This cover closes the back of a humanoid's left shoulder, where the arm's bracket turns on the shoulder drive. The datum is the shoulder's centre, with x outward, y back and z up while the arm hangs.

It rides on the bracket, whose hub is a disc of 28 mm radius with its rear face at y = 53. Below the disc the hub runs on as a plate with the same rear face, 48 mm wide and down to z = -61. There are two M3 threads in that face at x = ±15, z = -40. The bracket's screw heads are flush. In front of the hub sits the fixed shoulder cover, a drum of 46 mm radius about the y axis that ends at y = 44. Its neck runs inboard to the trunk, between z = -43 and 43, and farther than 58 mm from that axis it reaches back to y = 51. The arm swings round it by 110 degrees outward and 10 inward. Below, the upper arm's sleeve starts at z = -63 and turns about the z axis. A front half joins at y = -4. Painted white, handled by visitors, unloaded. Ten a year.

What is wanted is a rounded back that runs into a short sleeve, with the middle left open for a drum that it swings round. At ten a year I sinter it in PA12 with 2.5 mm walls, smooth it and paint it.

The back skin lies at about y = 60, so its inner side clears the hub's disc by some 4 mm. Lower down it draws in, and at the plate's inboard corner, at x = -24, z = -61, only about 0.2 mm would be left. Sintering and paint can use that up and hold the cover off its seat. So its inner side is relieved there, within the lowest 5 mm, to stand 0.7 mm off the plate. About 1.9 mm of wall stays. It is rounded at the top, up to z = 48. Ahead of y = 45 I cut away everything above the skirt, so that it passes the fixed drum over the whole swing. The cut slopes at both sides. At the top and inboard it goes on back to y = 53, which clears the fixed cover's neck by 2 mm. What is left there is a band that ends at z = -61, 2 mm above the arm's sleeve. Carried on to the seam on the inboard side, this band would be too weak: a strip about 4 mm high and 2.5 mm thick that stands free for nearly 50 mm. PA12 breaks at some 48 MPa, so about 5 N at the strip's end would snap it, and visitors handle the cover. So the cut ahead of y = 45 runs out through the lower edge on that side, and the band ends at y = 45. The front half would have such a strip too, and I ask its designer to cut it off inboard of x = -34.

Two bosses stand on the hub's face, each with a 2.5 mm floor for an M3 head and a well open to the rear, so the cover comes straight off backward. Outboard, the front edge is at y = -3.7 and leaves half of a 0.6 mm seam.

The part in build123d (millimetres):

```python
"""Cuff back left."""

import math
from bisect import bisect
from dataclasses import dataclass
from functools import cache
from itertools import accumulate
from build123d import *

CLEAR = {2: 2.4, 2.5: 2.9, 3: 3.4, 4: 4.5, 5: 5.5, 6: 6.6, 8: 9}
SUNK = {2: 4.4, 2.5: 5.2, 3: 6.2, 4: 7.5, 5: 9.5, 6: 11}  # counterbores
TAPPING = 3.5
TAPPING_PILOT = 2.7


@dataclass(frozen=True)
class Socket:
    """A latching socket with two round power contacts and four signal pins, drawn with its plug. Its size and its coding rib admit only its own plug."""
    name: str
    width: float
    height: float
    depth: float
    plug: float  # stands so far out of it
    pins: float  # between the power pins
    hole: float  # for each of them
    rib: float  # off the middle
    amps: int
    contact: float  # diameter


BUS_SOCKET = Socket("Bus socket", 22, 8.4, 17, 10, 14, 2.8, 0, 40, 3.5)  # XT60 contacts, for cores of 6 mm2
ARM_SOCKET = Socket("Arm socket", 15, 5.6, 14, 8, 9.5, 1.7, 1, 15, 2)  # XT30 contacts, for cores to 1.5 mm2


@dataclass(frozen=True)
class Flange:
    """The two faces by which a drive is bolted between two links. The housing's face is z = 0, and the output looks along +z."""
    tag: str
    d: float
    length: float
    plate: float  # thickness of the links' plates
    pilot: float
    opening: float
    mount_circle: float
    output: float
    output_circle: float
    screw: float
    count: int
    dowel: float
    dowel_radius: float
    way: float  # cable bore
    rated: float
    peak: float
    speed: float


@dataclass(frozen=True)
class Drive(Flange):
    """A drive built from parts: strain wave set, frameless motor, brake, two encoders and a driver board."""
    ratio: int
    roller: tuple  # crossed roller bearing: bore, outside, width
    spigot: float  # the seat's share of that bearing's bore
    seat: float  # thickness of the flexspline's seat
    spline: tuple  # circular spline: outside, pitch circle, width
    cup: float  # length of the set
    boss: tuple  # flexspline's boss: outside, bore, thickness, screw circle
    pins: tuple  # three dowels through flange, seat and boss: diameter, length, circle
    tie: tuple  # tie screws: size, circle
    ball: tuple  # rotor bearings: bore, outside, width
    motor: tuple  # outside, stator bore, rotor bore, stack, overhang of the windings
    barrel: float  # outside of the motor housing
    shield: tuple  # spigot, flange
    brake: tuple  # outside, length, screw size, screw circle
    board: tuple  # outside, gap to the brake
    leads: tuple  # the motor's leads: thickness, their holes in the shield and in the board, circle of their pads
    tube: tuple  # outside of the lip seal and of the bush in which the cable tube runs
    encoders: tuple  # output ring: outside, radius of its sensor; rotor ring: bore, outside, pole pairs
    sockets: tuple  # on the board's back, each with its angle and the radius of its middle: the one that faces the rim, then those that face the tube
    amps: float  # in a phase, at the rated torque
    stretch: float = 0  # so much longer than the drive whose other pieces it shares

    def piece(self, name):
        return f"{name} {LARGE.tag if self.stretch and name not in STRETCHED else self.tag}"

    @property
    def levels(self):
        """Heights of the faces along the axis, from the output back."""
        z = {"roller": PILOT_HEIGHT - self.roller[2]}
        z["cup"] = z["roller"] - self.seat
        z["spline back"] = z["cup"] - self.cup
        z["spline"] = z["spline back"] + self.spline[2]
        z["front ball"] = z["spline back"] - 2
        z["wall"] = z["front ball"] - self.ball[2]
        z["front shoulder"] = z["wall"] - WAVE_SPRING
        z["stack"] = z["wall"] - 0.5 - self.motor[4]
        z["stack back"] = z["stack"] - self.motor[3]
        z["shield"] = z["stack back"] - self.motor[4] - 0.5
        z["barrel end"] = z["shield"] - self.shield[0]
        z["brake"] = z["barrel end"] - self.shield[1]
        z["rear ball"] = z["brake"] + 1 + self.ball[2]
        z["brake back"] = z["brake"] - self.brake[1]
        z["board"] = z["brake back"] - self.board[1]
        z["cover"] = z["board"] - BOARD
        return z


PILOT_HEIGHT = 2
RUNNING_GAP = 1  # between the plates of two links
BOARD = 1.6
WAVE_SPRING = 1  # fitted height; it preloads the rotor's bearings, of which the front one floats and the rear one locates
LARGE = Drive("L", 124, 106, 12, 90, 79, 106, 70, 46, 6, 6, 4, 30, 18, 83, 213, 330, ratio=80, roller=(60, 90, 13), spigot=4, seat=4, spline=(110, 81.3, 9), cup=22,
              boss=(50, 26, 7, 38), pins=(5, 24, 33), tie=(5, 100), ball=(30, 42, 7), motor=(85, 63, 51, 13, 5.5), barrel=109, shield=(2, 4), brake=(80, 13, 3, 72), board=(104, 6), leads=(2.2, 10, 1.8, 87),
              tube=(24, 23), encoders=(34, 13.5, 40, 49, 35), sockets=((BUS_SOCKET, 0, 32.5), (BUS_SOCKET, 270, 31.5), (ARM_SOCKET, 90, 28)), amps=15)
MEDIUM = Drive("M", 80, 79, 8, 65, 56, 72.5, 48, 32, 4, 6, 3, 20, 12, 34, 57, 228, ratio=100, roller=(40, 65, 10), spigot=3, seat=3, spline=(70, 50.8, 6), cup=14,
               boss=(34, 18, 5, 26), pins=(3, 16, 23), tie=(3, 64), ball=(20, 27, 4), motor=(50, 35, 26, 14, 4), barrel=71, shield=(1.5, 2.5), brake=(50, 9, 2.5, 45), board=(68, 6), leads=(1.2, 8.5, 1.1, 55.5),
               tube=(17, 16), encoders=(30, 11.25, 32, 39, 28), sockets=((ARM_SOCKET, 0, 16.5), (ARM_SOCKET, 270, 25.5)), amps=4.6)
STRETCHED = ("Motor housing", "Rotor shaft", "Cable tube", "Stator", "Rotor", "Circular spline", "Flexspline", "Wave generator")
X, Y, Z = Vector(1, 0, 0), Vector(0, 1, 0), Vector(0, 0, 1)
SHOULDER_FACE = 36
ARM_TOP = 70
SHOULDER_ROLL_HUB = Plane((0, SHOULDER_FACE, 0), -Z, Y)
WALL = 2.5
SEAM = 0.6
BOSS_FLOOR = 2.5
HANGING = Plane((0, 0, 0), -Z, -Y)
SHOULDER_CUFF = [(-48, -50, 50, -60, 58, 7, 0), (20, -50, 52, -60, 58, 6, 0), (61, -47, 58, -58, 53, 3.6, 0)]
CUFF_SCREWS = [(-15, -40), (15, -40)]
FAR = 400


def face_y(y, out=1):
    return Plane((0, y, 0), -out * X, out * Y)


def spots(plane, points):
    """Places on a face; on face_y each point is (x, z)."""
    across = [axis for axis in (X, Y, Z) if abs(axis.dot(plane.z_dir)) < 0.5]
    return [Plane(plane.origin + across[0] * u + across[1] * v, plane.x_dir, plane.z_dir) for u, v in points]


def outline(corners):
    """The face inside a band laid round (x, y, radius) corners; a negative radius is a hollow corner, none a sharp one."""
    corners = [(*c, 0)[:3] for c in corners]
    if sum(a[0] * b[1] - b[0] * a[1] for a, b in zip(corners, corners[1:] + corners[:1])) < 0:
        corners.reverse()
    runs = []
    for (x0, y0, r0), (x1, y1, r1) in zip(corners, corners[1:] + corners[:1]):
        heading = math.atan2(y1 - y0, x1 - x0) + math.asin((r0 - r1) / math.hypot(x1 - x0, y1 - y0))
        normal = Vector(math.sin(heading), -math.cos(heading))
        runs.append((Vector(x0, y0) + normal * r0, Vector(x1, y1) + normal * r1, Vector(math.cos(heading), math.sin(heading))))
    edges = []
    for (start, end, heading), following in zip(runs, runs[1:] + runs[:1]):
        edges.append(Edge.make_line(start, end))
        if (following[0] - end).length > 1e-6:
            edges.append(Edge.make_tangent_arc(end, heading, following[0]))
    return Face(Wire(edges))


def prism(axis, start, end, corners):
    """An outline drawn along X (corners are y, z), Y (x, z) or Z (x, y)."""
    plane = {"X": Plane.YZ.offset(start), "Y": Plane.XZ.offset(-start), "Z": Plane.XY.offset(start)}[axis]
    return Solid.extrude(plane * outline(corners), {"X": X, "Y": Y, "Z": Z}[axis] * (end - start))


def hub_span(drive):
    return drive.plate + RUNNING_GAP, 2 * drive.plate + RUNNING_GAP


def span(plane, heights):
    """Where heights above a seat lie along the link's own axis."""
    sign = sum(plane.z_dir)
    return sorted(plane.origin.dot(plane.z_dir) * sign + sign * h for h in heights)


def section(x, y0, y1, z0, z1, n, mid):
    """The outline across X at x: y0 to y1 wide at height mid, z0 to z1 high. n: 2 an ellipse, 3 full, 6 nearly square, above and below."""
    y, half, edges = (y0 + y1) / 2, (y1 - y0) / 2, []
    for high, power in zip((z1 - mid, z0 - mid), n):
        turns = [k * math.pi / 400 for k in range(401)]
        rise = [abs(math.sin(t)) ** (2 / power) if 0 < k < 400 else 0 for k, t in enumerate(turns)]
        fine = [(y + half * math.copysign(abs(math.cos(t)) ** (2 / power), math.cos(t)), mid + high * r) for t, r in zip(turns, rise)]
        run = [0, *accumulate(math.dist(a, b) for a, b in zip(fine, fine[1:]))]
        marks = [(bisect(run, s := run[-1] * k / 12) - 1, s) for k in range(1, 12)]
        points = [fine[0], *([u + (v - u) * (s - run[i]) / (run[i + 1] - run[i]) for u, v in zip(fine[i], fine[i + 1])] for i, s in marks), fine[-1]]
        ways = [Vector(0, 0, way * math.copysign(run[-1] / 12, high)) for way in (1, -1)]
        edges.append(Edge.make_spline([Vector(x, *p) for p in points], ways, parameters=list(range(13)), scale=False))
    return Wire(edges)


def rounded(s, depth, how):
    """Rows that close the end s over depth: a "dome", a barrel about "y" or "z", or "flat" with an edge of that radius."""
    x, y0, y1, z0, z1, n, mid = s
    y, out = (y0 + y1) / 2, []
    for f in (0.12, 0.2, 0.3, 0.4, 0.5, 0.6, 0.7, 0.8, 0.87, 0.93, 0.97, 0.99, 1):
        fy, fz = {"dome": (f, f), "y": (1, f), "z": (f, 1), "flat": (1, 1)}[how]
        edge = abs(depth) * (1 - f) * (how == "flat")
        out.append((x + depth * (1 - math.sqrt(1 - f * f)), y + (y0 - y) * fy + edge, y + (y1 - y) * fy - edge, mid + (z0 - mid) * fz + edge, mid + (z1 - mid) * fz - edge, n, mid))
    return out


def even(rows):
    """Rows at even steps, on curves that pass through the given ones and never overshoot them."""
    flat = [(*r[:5], *(r[5] if isinstance(r[5], tuple) else (r[5], r[5])), r[6]) for r in rows]
    gaps = [math.hypot(b[0] - a[0], max(abs(v - u) for u, v in zip(a[1:5], b[1:5]))) for a, b in zip(flat, flat[1:])]
    rates = [[(v - u) / h for u, v in zip(a, b)] for a, b, h in zip(flat, flat[1:], gaps)]
    slopes = [rates[0], *([2 * p * q / (p + q) if p * q > 0 else 0 for p, q in zip(a, b)] for a, b in zip(rates, rates[1:])), rates[-1]]
    out, count = [], min(max(round(sum(gaps) / 15), 16), 36)
    for i in range(count):
        s, k = i * sum(gaps) / (count - 1), 0
        while k < len(gaps) - 1 and s > gaps[k]:
            s, k = s - gaps[k], k + 1
        t, h = s / gaps[k], gaps[k]
        r = [(1 + 2 * t) * (1 - t) ** 2 * a + t * (1 - t) ** 2 * h * p + t * t * (3 - 2 * t) * b + t * t * (t - 1) * h * q for a, b, p, q in zip(flat[k], flat[k + 1], slopes[k], slopes[k + 1])]
        out.append((*r[:5], (r[5], r[6]), r[7]))
    return out


def body(rows, at, wall=0.0, start=None, end=None, past=1.0):
    """A smooth solid through rows, or with wall the room inside it, which runs past an open end. start, end: (depth, how) closes that end."""
    if wall:
        near = [(rows[max(k - 1, 0)], rows[min(k + 1, len(rows) - 1)]) for k in range(len(rows))]
        rows = [(r[0], *(r[i] + wall * math.hypot(1, (b[i] - a[i]) / (b[0] - a[0])) * (1 if i % 2 else -1) for i in range(1, 5)), *r[5:]) for r, (a, b) in zip(rows, near)]
    for way, how in ((1, start), (-1, end)):
        first, rest = (rows[0], rows[1:]) if way > 0 else (rows[-1], rows[-2::-1])
        first = (first[0] + way * (wall if how else -past * bool(wall)), *first[1:])
        rows = ((rounded(first, way * max(how[0] - wall, 1), how[1]) if how else [first]) + list(rest))[::way]
    return Solid.make_loft([at * section(*r) for r in even(rows)])


def rod(place, d, start, end):
    return Solid.make_cylinder(d / 2, end - start, place.offset(start))


def hollow(outer, room, places=(), size=3, blind=()):
    """A shell: the outer body less its room. At each place a boss stands on the frame, with a screw well from outside; blind bosses take a screw from within."""
    posts = [rod(p, SUNK[size] + 4.5, 0, FAR / 2) for p in places] + [rod(p, 3 * TAPPING, 0, FAR / 2) for p in blind]
    wells = [rod(p, CLEAR[size], -1, BOSS_FLOOR + 1).fuse(rod(p, SUNK[size] + 1, BOSS_FLOOR, FAR / 2)) for p in places] + [rod(p, TAPPING_PILOT, -1, 14) for p in blind]
    shell = outer.cut(room.cut(*posts) if posts else room)
    return shell.cut(*wells) if wells else shell


def piece_of(shell, cut=None, bosses=()):
    """The shell, or what lies in front of the plane cut, less half a seam; its bosses may reach across the seam."""
    if cut:
        side = Solid.make_box(4 * FAR, 4 * FAR, 2 * FAR, Plane(cut.from_local_coords((-2 * FAR, -2 * FAR, SEAM / 2)), cut.x_dir, cut.z_dir))
        shell = shell.intersect(side.fuse(*[rod(place, 13, -1, FAR / 2) for place in bosses]) if bosses else side)
    with BuildPart() as part:
        add(max(shell.solids(), key=lambda solid: solid.volume), clean=False)
    return part.part


def cuff_posts(out):
    if out > 0:
        return spots(face_y(span(SHOULDER_ROLL_HUB, hub_span(MEDIUM))[1]), CUFF_SCREWS)
    return spots(face_y(-34, -1), [(x, -ARM_TOP + 13) for x, _ in CUFF_SCREWS])


@cache
def shoulder_cuff():
    ends = dict(start=(48, "z"))
    shell = hollow(body(SHOULDER_CUFF, HANGING, **ends), body(SHOULDER_CUFF, HANGING, WALL, **ends), cuff_posts(1) + cuff_posts(-1))
    # inboard this cut runs out through the lower edge, so that no thin strip is left
    shell = shell.cut(prism("Y", -51.5, 45, [(-100, 100), (-100, -70), (-36, -70), (-30, -46), (30, -46), (60, -24), (100, -24), (100, 100)]))
    shell = shell.cut(prism("Y", 40, 53, [(-100, 100), (-100, -70), (-42, -54), (-30, -20), (30, 10), (100, 10), (100, 100)]))
    return shell.cut(prism("Y", 45, 53.7, [(-24.7, -65), (-18, -65), (-18, -56), (-24.7, -56)]))  # 0.7 clear of the plate's inboard corner


@cache
def make_cuff_back_left():
    return piece_of(shoulder_cuff(), face_y(-4))


result = make_cuff_back_left()
```
